Each side of a machine cabinet has an opening below the deck, 1,160 mm wide and 690 mm high, that this part closes. The aluminium profiles round it have a slot 10 mm wide and 14 mm deep, and a rubber strip fills the slot behind the part's edge and round it.

From the opening's centre, seen from inside the cabinet with x to the right and y up, a service passes through at x = -400, y = 200: on the left two cables in a grommet, on the right an M20 air union. Both need a 20.3 mm hole. Electronics behind it give off heat and are cooled by fans in the rear wall, which need an air path low in the sides. Mains runs inside, so the part needs an earth screw M4, with a toothed washer that bites through the paint. Apart from that screw, it should show no fixings from outside. 80 a year, indoors.

A sheet of 1,184 x 714 mm reaches 12 mm into the slots on every side, which leaves 2 mm for tolerance. The rubber holds it, so it needs no screws, and 1.5 mm of steel is stiff enough for a cover that carries nothing.

Coating and edge-breaking do need something to hold the sheet by. Six 4.5 mm holes serve for that, centred 4 mm outside the visible opening, where the slot hides them afterwards.

Eighteen slots of 90 x 5 mm let air in below the middle. Rubber and paint insulate the sheet from the frame, so it gets its own hole for an earth screw. The service hole has the same place on both sides, and one part number serves left and right. The sheet is laser-cut, its edges are broken, and it is powder coated.

The model, in CadQuery:

```python
"""Side panel."""

import cadquery as cq

CLEARANCE = {3: 3.4, 4: 4.5, 5: 5.5, 6: 6.6, 8: 9, 10: 11, 12: 13.5}
DEPTH = 1250
BOTTOM = 90
DECK = 900
CELL = 45
HALF = CELL / 2
SIDE_SPAN = DEPTH - 2 * CELL
RAIL_Z = (BOTTOM + HALF, DECK - HALF)
SIDE_RAIL_Z = (RAIL_Z[0] + 15, RAIL_Z[1] - 15)  # staggered so that the corner screws pass each other
PANEL = 1.5
PANEL_GRIP = 12
M20_HOLE = 20.3
GROMMET_AT = (-400, 200)
PANEL_EARTH_AT = (-150, 0)
SIDE_LIGHT = (SIDE_SPAN, SIDE_RAIL_Z[1] - SIDE_RAIL_Z[0] - CELL)
SIDE_PANEL_FIXINGS = [(x, y) for x in (-540, 0, 540) for y in (-SIDE_LIGHT[1] / 2 - 4, SIDE_LIGHT[1] / 2 + 4)]


def gripped(light, grip=PANEL_GRIP):
    return [size + 2 * grip for size in light]


def vents(middle, columns, rows, length):
    return (
        cq.Workplane("XY", origin=(*middle, 0))
        .rarray(length + 8, 10, columns, rows)
        .slot2D(length, 5)
        .extrude(-PANEL)
    )


panel = (
    cq.Workplane("XY")
    .rect(*gripped(SIDE_LIGHT))
    .extrude(-PANEL)
    .cut(vents((0, -180), 3, 6, 90))
    .faces(">Z")
    .workplane(origin=(0, 0, 0))
    .pushPoints([GROMMET_AT])
    .hole(M20_HOLE)
    .faces(">Z")
    .workplane(origin=(0, 0, 0))
    .pushPoints([PANEL_EARTH_AT, *SIDE_PANEL_FIXINGS])
    .hole(CLEARANCE[4])
)

result = panel
```
